In a three-phase, four-pole, 50 Hz motor of 370 W, this core carries the winding and leads its magnetic field round the rotor. The rotor is 64.4 mm across and 56 mm long, its bars are skewed by 15 degrees, and it needs an air gap of 0.3 mm; outside, an aluminium frame bored to 110 mm grips the core by press fit, and a 4 mm spring pin enters radially 42 mm behind the core's front end to hold it when the frame is warm. The winding's wires are 0.5 mm thick and go in from the bore, varnish and fan air keep the motor dry and cool, and production is 10,000 a year.

An alternating field drives eddy currents in solid iron, so the core is a stack of 56 / 0.5 = 112 stamped sheets of electrical steel, interlocked.

I choose 24 slots, two for each pole and phase. Their pitch is 15 degrees, the same as the rotor's skew, so the slots themselves can be straight.

The slots widen outward from 4.6 to 8 mm. That keeps the teeth 4.2 mm wide over their length, so the field is not choked at one end. Half of a pole's field returns through the ring behind the slots, which needs 6 x 4.2 x (2 / π) / 2 = 8.0 mm. It has 8.5 mm.

Slot mouths of 2.2 mm let the 0.5 mm wires in. Corners of 1.5 mm radius in the slots spare their insulation.

The bore is 65 mm for the air gap, and the outside 110.1 mm for a press fit. The pin's hole is 3.5 mm deep and leaves 5 mm of steel above the slot below it.

The model, in CadQuery:

```python
"""Stator core."""

import cadquery as cq

SPIGOT_D = 110
CORE_L = 56
CORE_BORE = 65
SLOTS = 24
STATOR_PIN, STATOR_PIN_D = (-51.5, 0, 42), 4  # holds the core when the warm frame lets go


def slot():
    opening = (
        cq.Workplane()
        .box(4, 2.2, CORE_L, centered=(True, True, False))
        .translate((CORE_BORE / 2, 0, 0))
    )
    return (
        cq.Workplane()
        .polyline([(33.5, -2.3), (46.5, -4), (46.5, 4), (33.5, 2.3)])
        .close()
        .extrude(CORE_L)
        .edges("|Z")
        .fillet(1.5)
        .union(opening)
    )


def stator_stack():
    cutter = slot().val()
    return (
        cq.Workplane()
        .circle((SPIGOT_D + 0.1) / 2)
        .circle(CORE_BORE / 2)
        .extrude(CORE_L)
        .polarArray(0, 0, 360, SLOTS)
        .cutEach(lambda loc: cutter.moved(loc))
    )


pin_hole = cq.Workplane("YZ", origin=STATOR_PIN).circle(STATOR_PIN_D / 2).extrude(-5)

result = stator_stack().cut(pin_hole)
```
